- Keeps fingers and dirt off a belt that runs the length of a robot's moving arm.
- Two end caps carry it, 12 mm thick, with their outer faces 1345 mm apart. Datum: the caps' front and right faces, which meet at a corner of 4 mm radius. The front face is 73.5 mm wide.
- M5 threads at each cap's mid-thickness: one in front, 59.5 mm from the right face; two at the right, 24.5 and 72.5 mm behind the front face.
- A fixed arm reaches in from the right, 92.5 mm behind the front face, and slides along 750 mm of the length.
- A belt clamp runs 2.5 mm behind the front face's plane.
- On the left a carrier holds the belt's left run, 85.6 mm from the right face, and slides along 750 mm of the length too.
- The robot works inside a guard fence, whose gate stops it.
- The cover rides up and down at 1.1 m/s. 60 a year.

Everything on the arm has to be lifted at every shot, so mass counts. In 1.5 mm sheet this cover weighs about 0.9 kg in aluminium and 2.7 kg in steel. It is 5052, which bends well, laser-cut and powder-coated.

One bend makes an angle, 85 mm across the front and 88 mm deep at the right. The bend also stiffens the sheet over the 1.3 m between its screws, where nothing may support it because belt and clamp run there. Its inside radius of 2.25 mm is smaller than the caps' 4 mm corner, so the sheet lies flat on both faces.

The side ends 86.5 mm behind the caps' front, 6 mm short of the fixed arm that slides past. The rear stays open for that arm, and the left for the carrier.

The front reaches 10 mm past the caps on the left. Flush with them, it would leave the belt's left run bare from the front, 7 to 12 mm beyond its edge. At 83.5 mm from the caps' right face it hides all but the run's outer 2 mm, and stays 2.1 mm short of the carrier.

Even so, the cover alone does not keep fingers off the belt: a hand can get in past the left edge and at the rear, and no sheet can close these where carrier and arm slide through. That need is not met. The guard fence must keep people away, and nobody may reach into the arm before the main switch is locked off. The lead engineer has to decide whether the fence is enough, or whether carrier and fixed arm are to be laid out anew so that the belt can be closed in.

The cover is as long as the caps are apart, 1345 mm, and has three 5.5 mm holes at each end.

The model, in build123d:

```python
"""Arm cover.

The origin is the robot's, not the caps' corner: the caps' front face lies at y = -376.5 and looks along -y, their right face at x = 43.5, and the lower cap's outer face at z = 545. z points up.
"""

from build123d import *

UP = (0, 0, 1)
RIGHT = (1, 0, 0)
FRONT = (0, -1, 0)


def grid(us, vs):
    return [(u, v) for u in us for v in vs]


CLEARANCE = {3: 3.4, 4: 4.5, 5: 5.5, 6: 6.6, 8: 9, 10: 11, 12: 13.5, 20: 22}
ARM_FRONT = -378
STAGE_FROM = 557
STAGE_TO = 1878
STAGE_CAP_T = 12
COVER_T, COVER_LEFT, COVER_RIGHT, COVER_REAR, COVER_FRONT_X, COVER_SIDE_YS = 1.5, -30, 45, -290, -16, (-352, -304)
COVER_ZS = (STAGE_FROM - STAGE_CAP_T / 2, STAGE_TO + STAGE_CAP_T / 2)
COVER_LAP = 10  # the front reaches so far past the caps' left, over the belt's left run; the carrier slides 2.1 beyond


def facing(origin, way, across=None):
    return Location(Plane(origin, x_dir=across, z_dir=way))


def on(way, level, points):
    """Places on the face that looks that way and lies at that level; a point gives the two other coordinates, in the order x, y, z."""
    k = [abs(v) for v in way].index(1)
    return [facing((*p[:k], level, *p[k:]), way) for p in points]


def drill(places, d, depth):
    with Locations(*places):
        Cylinder(d / 2, depth, align=(Align.CENTER, Align.CENTER, Align.MAX), mode=Mode.SUBTRACT)


def clear(places, m, depth):
    drill(places, CLEARANCE[m], depth)


def outline(*corners):
    """A sketch through corners (u, v) or (u, v, radius)."""
    area = sum(a[0] * b[1] - a[1] * b[0] for a, b in zip(corners, corners[1:] + corners[:1]))
    with BuildSketch() as sketch:
        Polygon(*[c[:2] for c in corners[::1 if area > 0 else -1]], align=None)
        for u, v, radius in (c for c in corners if len(c) > 2):
            fillet(sketch.vertices().sort_by_distance((u, v, 0))[0], radius)
    return sketch.sketch


def folded(t, *corners):
    """The section of a bent sheet. The corners lie on one face, the metal to their left; a third number is the inside radius, else 1.5 t."""
    points = [Vector(*c[:2]) for c in corners]
    ways = [(b - a).normalized() for a, b in zip(points, points[1:])]
    near, far = [], []
    for corner, point, a, b in zip(corners, points, ways[:1] + ways, ways + ways[-1:]):
        other, turn = point + Vector(-a.Y - b.Y, a.X + b.X) * (t / (1 + a.dot(b))), a.cross(b).Z
        inside = corner[2] if len(corner) > 2 else 1.5 * t
        near.append((point.X, point.Y, *[inside + t * (turn > 0)] * (abs(turn) > 1e-6)))
        far.append((other.X, other.Y, *[inside + t * (turn < 0)] * (abs(turn) > 1e-6)))
    return outline(*near, *far[::-1])


def along_z(sketch, z0, z1, mode=Mode.ADD):
    extrude(Plane.XY.offset(z0) * sketch, z1 - z0, dir=UP, mode=mode)


with BuildPart() as cover:
    along_z(folded(COVER_T, (COVER_LEFT - COVER_LAP, ARM_FRONT), (COVER_RIGHT, ARM_FRONT), (COVER_RIGHT, COVER_REAR)), STAGE_FROM - STAGE_CAP_T, STAGE_TO + STAGE_CAP_T)
    clear(on(FRONT, ARM_FRONT, grid([COVER_FRONT_X], COVER_ZS)) + on(RIGHT, COVER_RIGHT, grid(COVER_SIDE_YS, COVER_ZS)), 5, COVER_T)

result = cover.part
```
